A robot vacuum's dock keeps its dust bag in a suction chamber. This part closes the chamber from above and is lifted by hand to change the bag.

Datum: the hinge axis at mid-width; distances run forward and up.

1. Cover a deck 264 mm wide, from 4.9 to 160 mm forward, at height −3.5. Its front is an arc of about 350 mm radius.
2. Turn on 3 mm pins through two knuckles, 9.8 mm wide, at x ±70. Open 100° and rest on the knuckles.
3. Press on a soft lip at height +1 that runs about 7 mm inside the deck's edge.
4. Bear 20 kPa of suction when the duct blocks. The chamber's 3 mm walls, whose inner faces lie about 14 mm inside the deck's edge and rise to height +1, then bend inward, and the long front and back ones need propping.
5. Work a 5 mT Hall switch at x −125, 70 mm forward, height −6.
6. Indoor use; 60,000 a year.

Suction governs this part. A plain skin this wide would sag, so the 2.4 mm top carries nine ribs at 24 mm pitch. Each takes 0.02 MPa × 24 mm = 0.48 N/mm. Over a 150 mm span that is 1.35 N m, or about 26 MPa at the rib's edge, which ABS bears. The rib ends stop 0.5 mm from the chamber's front and back walls, so these lean on them when they bend inward.

A separate 1.6 mm rib follows the seal and presses its lip by 0.3 mm. A boss at the −x edge holds a 4 × 2 mm magnet over the switch.

The lid is injection moulded and drawn along its height. Slides form the finger notch at the front and the hinge holes. Two 4 mm legs straddle each knuckle with 0.8 mm of total play. Their holes are 2.96 mm, so they grip the pins, which turn in the knuckles.

The part in CadQuery (millimetres):

```python
"""Dock lid. The origin lies at mid-width, 328 forward of the hinge axis and 297 below it; forward is -y."""

import math
import cadquery as cq

LEFT, RIGHT = 1, -1
SIDES = (LEFT, RIGHT)
DRAFT = 0.6
PRESS, GLUE = 0.04, 0.1                                 # interference of press fits, play of glued seats
MAGNET = (4, 2)
DOCK_W, DOCK_FRONT, DOCK_BACK, DOCK_H = 267, 166.5, 324.5, 307
FRONT_R, SIDE_R, SIDE_Y, FRONT_CORNER, BACK_CORNER = 350, 2000, 258, 27, 18
LID_Z = 294.2
NOTCH_W, NOTCH_H, NOTCH_DEPTH = (48, 35), 6.5, 4
CHAMBER_INSET = 12.7
CHAMBER_WALL = 3
LID_RIBS = range(-96, 97, 24)                           # with the chamber's thick wall they bear the 20 kPa of a blocked duct
HINGE_Y = 328
HINGE_Z = 297
HINGE_X = 70
HINGE_PIN = 3
LID_MAGNET_AT = (4.7 - DOCK_W / 2, SIDE_Y)
LIP_INSET = 8
LIP_Z = 298
LIP_PRESS = 0.3


def dock_plan(inward=0, z=0):
    """The dock's outline where it is widest, below the deck; the deck's edge lies 1.4 inside it."""
    front = cq.Vector(0, DOCK_FRONT + FRONT_R, 0)
    side = cq.Vector(DOCK_W / 2 - SIDE_R, SIDE_Y, 0)

    # Centres of the corners' arcs, which touch the front, side and back from within
    a, b, d = FRONT_R - FRONT_CORNER, SIDE_R - FRONT_CORNER, (side - front).Length
    angle = math.atan2(side.y - front.y, side.x - front.x) + math.acos((a**2 + d**2 - b**2) / (2 * a * d))
    front_corner = front + cq.Vector(math.cos(angle), math.sin(angle), 0) * a
    back_y = DOCK_BACK - BACK_CORNER
    back_corner = cq.Vector(side.x + math.sqrt((SIDE_R - BACK_CORNER)**2 - (back_y - SIDE_Y)**2), back_y, 0)

    # Directions from the arcs' centres to the points where they meet
    u = (front_corner - front).normalized()
    v = (front_corner - side).normalized()
    w = (back_corner - side).normalized()
    back = cq.Vector(0, 1, 0)
    points = [
        front + u * (FRONT_R - inward),
        front_corner + (u + v).normalized() * (FRONT_CORNER - inward),
        side + v * (SIDE_R - inward),
        side + (v + w).normalized() * (SIDE_R - inward),
        side + w * (SIDE_R - inward),
        back_corner + (w + back).normalized() * (BACK_CORNER - inward),
        back_corner + back * (BACK_CORNER - inward),
    ]
    p = [(point.x, point.y) for point in points]
    q = [(-x, y) for x, y in p]
    return (
        cq.Workplane("XY", origin=(0, 0, z))
        .moveTo(*p[0])
        .threePointArc(p[1], p[2])
        .threePointArc(p[3], p[4])
        .threePointArc(p[5], p[6])
        .lineTo(*q[6])
        .threePointArc(q[5], q[4])
        .threePointArc(q[3], q[2])
        .threePointArc(q[1], q[0])
        .threePointArc((0, DOCK_FRONT + inward), p[0])
        .wire()
        .val()
    )


def dock_prism(inward, start, end, draft=DRAFT):
    """The dock's outline extruded from one height to another; it narrows by the draft on the way."""
    narrowed = inward + abs(end - start) * math.tan(math.radians(draft))
    return cq.Workplane(obj=cq.Solid.makeLoft([dock_plan(inward, start), dock_plan(narrowed, end)], True))


NOTCH_Y = DOCK_FRONT + 1.2 + NOTCH_DEPTH

under = DOCK_H - 2.4
depth = under - LID_Z

lid = (
    dock_prism(1.2, LID_Z, DOCK_H, 1)
    .faces(">Z").edges().chamfer(1.8)
    .faces(">Z").edges().fillet(3)
    .cut(dock_prism(3.6, LID_Z, under, 1))
)

notch_y0, notch_y1 = DOCK_FRONT + 3.5, NOTCH_Y + 1.6
notch_wall = (
    cq.Workplane("XY", origin=(0, (notch_y0 + notch_y1) / 2, under))
    .placeSketch(cq.Sketch().rect(NOTCH_W[0] + 4, notch_y1 - notch_y0).vertices().fillet(0.5))
    .extrude(-depth, taper=DRAFT)
)
notch = (
    cq.Sketch()
    .polygon([
        (-NOTCH_W[0] / 2 - 1, LID_Z - 1),
        (NOTCH_W[0] / 2 + 1, LID_Z - 1),
        (NOTCH_W[1] / 2 + 1, LID_Z + NOTCH_H),
        (-NOTCH_W[1] / 2 - 1, LID_Z + NOTCH_H),
        (-NOTCH_W[0] / 2 - 1, LID_Z - 1),
    ])
    .vertices(">Y")
    .fillet(4)
)
notch_steel = (
    cq.Workplane("XZ", origin=(0, DOCK_FRONT - 2, 0))
    .placeSketch(notch)
    .extrude(-(NOTCH_Y - DOCK_FRONT + 2), taper=DRAFT)
)
lid = lid.union(notch_wall).cut(notch_steel)

# The rib that lies on the gasket's lip, ribs that also prop the chamber's walls, the magnet's boss and the hinge's forks
lip_rib = dock_prism(LIP_INSET - 0.6, under, LIP_Z - LIP_PRESS).cut(
    dock_prism(LIP_INSET + 1, under, LIP_Z - LIP_PRESS, -DRAFT)
)
struts = dock_prism(CHAMBER_INSET + CHAMBER_WALL + 0.4, under, LID_Z + 0.2).union(
    dock_prism(LIP_INSET + 0.4, under, LIP_Z + 1, 0)
)
ribs = (
    cq.Workplane("XY", origin=(0, 0, under))
    .pushPoints([(x, (DOCK_FRONT + DOCK_BACK) / 2) for x in LID_RIBS])
    .rect(1.4, DOCK_BACK - DOCK_FRONT)
    .extrude(-depth, taper=DRAFT)
    .intersect(struts)
)
lid = lid.union(lip_rib).union(ribs)

magnet_seat = cq.Workplane("XY", origin=(*LID_MAGNET_AT, LID_Z))
lid = (
    lid
    .union(cq.Workplane("XY", origin=(*LID_MAGNET_AT, under)).circle(6.4 / 2).extrude(-depth, taper=DRAFT))
    .cut(magnet_seat.circle((MAGNET[0] + GLUE) / 2).extrude(MAGNET[1]))
    .cut(cq.Workplane("XY", origin=(*LID_MAGNET_AT, LID_Z)).circle(3.2 / 2).extrude(depth, taper=DRAFT))
)

for side in SIDES:
    lid = lid.cut(
        cq.Workplane("XY", origin=(side * HINGE_X, DOCK_BACK, LID_Z))
        .rect(10.6, 12)
        .extrude(HINGE_Z + 4.2 - LID_Z, taper=DRAFT)
    )
    for x in (side * HINGE_X - 7.3, side * HINGE_X + 7.3):
        fork = (
            cq.Workplane("YZ", origin=(x - 3, 0, 0))
            .polyline([
                (DOCK_BACK - 2.5, LID_Z),
                (HINGE_Y + 3, LID_Z),
                (HINGE_Y + 3.4, HINGE_Z + 3.4),
                (DOCK_BACK - 2.5, HINGE_Z + 4.5),
            ])
            .close()
            .extrude(6)
            .edges(">Y")
            .fillet(3)
        )
        cheeks = (
            cq.Workplane("XY", origin=(x, HINGE_Y, LID_Z))
            .rect(4, 30)
            .extrude(DOCK_H - LID_Z, taper=DRAFT)
        )
        lid = lid.union(fork.intersect(cheeks))
    hinge_pin_steel = (
        cq.Workplane("YZ", origin=(side * HINGE_X - 11, HINGE_Y, HINGE_Z))
        .circle((HINGE_PIN - PRESS) / 2)
        .extrude(22)
    )
    lid = lid.cut(hinge_pin_steel)

result = lid
```
